On a wall crawler the left drive module rocks about a pin on the centre frame. This part is fixed to the module and holds the pin.

Datum: the pin's middle, x rearward along the pin, z away from the wall.
- Module side plate: 33 mm outboard. M6 screws come through it at x −34 and 10, z −15 and 31; 10 mm dowels at x −86 and 34, z −10.
- A cable grommet, 33 mm across, sits in that plate at x 40, z 33.
- Two flanged bushes for the 16 mm pin: 18 mm outside, 17 mm long with a 1 mm flange, centred 68 mm apart.
- Between them sits the frame's knuckle, 50 mm wide and 36 high. Its square nose, whose two edges along z are rounded to 4 mm, reaches 16.1 mm past the pin and must be stopped at 3° of rocking.
- A fall gives 930 N·m of pitch at this joint.

One per machine, 60 a year. Outdoors, and light.

The pitch of 930 N·m becomes 930 / 0.068 = 13.7 kN on each bush and 930 / 0.12 = 7.8 kN on each dowel. So the dowels are pressed in here and take the shear, and the screws only clamp.

The part is milled in one piece from 6061-T6: a 16 mm foot with two ears, each 16 mm wide. At its root an ear is 39 mm high, and 13.7 kN at 17 mm bends it to about 57 MPa. The foot's face, 17 mm from the pin, stops the knuckle's nose at 3°.

The rear ear stands beyond the screws and twists the foot, so the ears blend in with a 5 mm radius. That blend may still yield locally in a fall, and is inspected after one.

Two pockets, 13 mm deep, lighten the foot from the plate's side and leave 3 mm. A 17 mm hollow corner follows the grommet with 0.5 mm to spare.

The part in build123d (millimetres):

```python
"""Left clevis."""

import math
from build123d import *

DOWEL_GRIP = 0.02
LEAD = 0.5  # lead-in chamfer
PITCH = {3: 0.5, 4: 0.7, 5: 0.8, 6: 1, 8: 1.25, 12: 1.5, 16: 1.5, 25: 1.5}
DRILL_POINT = 140
MODULE_Y = 280  # middle of each drive module; a module's own origin is the middle of its axle
TYRE_R = 165
INSIDE, PLATE_T = 43, 6  # half the room between the side plates
OUTSIDE = INSIDE + PLATE_T
TIE_HOLES = [(x, z) for x in (178, 222) for z in (-66, -20)]
PIVOT_X = 212
PIVOT_Y = 198
PIVOT_Z = 114
KNUCKLE_W = 50
BUSH_D = 18
BUSH_L = 17
BUSH_FLANGE = 1
CLEVIS_H, CLEVIS_BASE, EAR_R, EAR_LOW, EAR_IN = MODULE_Y - OUTSIDE - PIVOT_Y, 16, 16, 23, KNUCKLE_W / 2 + BUSH_FLANGE + 0.1
EAR_OUT = EAR_IN + BUSH_L - BUSH_FLANGE
EAR_ROOT = 5
EAR_EDGE = 4
EAR_RUN = 10  # the blend runs out so far past the foot's edge
EAR_PLANS = [[(-EAR_OUT, -EAR_LOW - EAR_RUN), (-EAR_IN, -EAR_LOW - EAR_RUN), (-EAR_IN, EAR_R, EAR_EDGE), (-EAR_OUT, EAR_R, EAR_EDGE)],
             [(EAR_IN, -EAR_LOW - EAR_RUN), (EAR_OUT + EAR_RUN, -EAR_LOW - EAR_RUN), (EAR_OUT + EAR_RUN, EAR_R), (EAR_IN, EAR_R, EAR_EDGE)]]
CLEVIS_OUTLINE = [(-97, -EAR_LOW, 10), (EAR_OUT, -EAR_LOW), (EAR_OUT, EAR_R), (23, EAR_R, 17), (23, 39, 5), (-44, 39, 12), (-97, -2, 10)]  # from the pin
CLEVIS_DOWELS = [(-86, -10), (34, -10)]
CLEVIS_DOWEL_D = 10
CLEVIS_POCKETS, CLEVIS_POCKET_DEEP = [[(-76, -15), (-43, -15), (-43, 28), (-76, 3)], [(-26, -15), (2, -15), (2, 31), (-26, 31)]], 13  # in the face that lies on the plate
UP = (0, 0, 1)
REAR = (1, 0, 0)
RIGHT = (0, 1, 0)
SIDES = (-1, 1)


def at(point, out=UP, across=None):
    """A place whose Z points along out."""
    return Plane(point, across or (RIGHT if abs(out[0]) > 0.9 else REAR), out).location


def outline(points, plane=Plane.XY):
    """A face through corners (u, v) or (u, v, radius)."""
    face = Face(Wire.make_polygon([(*p[:2], 0) for p in points]))
    for u, v, radius in (p for p in points if len(p) > 2):
        face = face.fillet_2d(radius, [face.vertices().sort_by_distance((u, v, 0))[0]])
    return plane * (face if face.normal_at().Z > 0 else -face)


def half_section(*points):
    """The half section of a turned piece, from corners (diameter, z) or (diameter, z, chamfer)."""
    corners, cut = [Vector(p[0] / 2, p[1]) for p in points], []
    for k, (point, corner) in enumerate(zip(points, corners)):
        sides = (corners[k - 1], corners[(k + 1) % len(corners)])
        cut += [corner + (s - corner).normalized() * point[2] for s in sides] if len(point) > 2 else [corner]
    return outline([(c.X, c.Y) for c in cut], Plane.XZ)


def sink(places, *points):
    """Cuts a turned hollow at each place."""
    with Locations(*places):
        add(Solid.revolve(half_section(*points), 360, Axis.Z), mode=Mode.SUBTRACT)


def drilled(places, d, depth, lead=0.0):
    mouth = [(d + 2 * lead, 0), (d, -lead)] if lead else [(d, 0)]
    sink(places, (0, 0), *mouth, (d, -depth), (0, -depth))


def tapped(places, d, depth, pitch=None):
    """Blind tapped holes, drilled three pitches deeper than the thread."""
    pitch = pitch or PITCH[d]
    core, floor = round(d - pitch + 0.01, 1), depth + 3 * pitch
    point = core / 2 / math.tan(math.radians(DRILL_POINT / 2))
    sink(places, (0, 0), (d, 0), (d, -depth), (core, -depth), (core, -floor), (0, -floor - point))


def block(x, y, z, mode=Mode.ADD):
    """A box between pairs of coordinates."""
    with Locations((min(x), min(y), min(z))):
        Box(*(abs(b - a) for a, b in (x, y, z)), align=Align.MIN, mode=mode)


PIVOT_SPOT = Vector(PIVOT_X, PIVOT_Z - TYRE_R)  # on the side plate
CLEVIS_SCREWS = [(x - PIVOT_SPOT.X, z - PIVOT_SPOT.Y) for x, z in TIE_HOLES]
hand = -1

floor, back, outward = hand * (CLEVIS_H - CLEVIS_BASE), hand * CLEVIS_H, (0, hand, 0)
span, root = 3 * EAR_OUT, floor - hand * (EAR_ROOT + 1)
side = [(back, -EAR_LOW), (back, span), (root, span), (root, EAR_R), (-hand * EAR_R, EAR_R, 14), (-hand * EAR_R, -EAR_LOW, EAR_LOW)]
with BuildPart() as clevis:
    block((-span, span), (floor, back), (-span, span))
    for plan in EAR_PLANS:
        extrude(outline(plan, Plane.XZ), CLEVIS_H, both=True)
    foot = clevis.faces().sort_by_distance((0, floor, 0))[0]
    fillet([edge for wire in foot.inner_wires() for edge in wire.edges()], EAR_ROOT)
    extrude(outline(CLEVIS_OUTLINE, Plane.XZ), CLEVIS_H, both=True, mode=Mode.INTERSECT)
    extrude(outline(side, Plane.YZ), span, both=True, mode=Mode.INTERSECT)
    for s in SIDES:
        drilled([at((s * EAR_IN, 0, 0), (-s, 0, 0))], BUSH_D, EAR_OUT - EAR_IN, LEAD)
    for pocket in CLEVIS_POCKETS:
        extrude(outline([(*p, 7) for p in pocket], Plane.XZ.offset(-back)), CLEVIS_POCKET_DEEP, dir=(0, -hand, 0), mode=Mode.SUBTRACT)
    tapped([at((x, back, z), outward) for x, z in CLEVIS_SCREWS], 6, CLEVIS_BASE)
    drilled([at((x, back, z), outward) for x, z in CLEVIS_DOWELS], CLEVIS_DOWEL_D - DOWEL_GRIP, CLEVIS_BASE + 1)

result = clevis.part
```
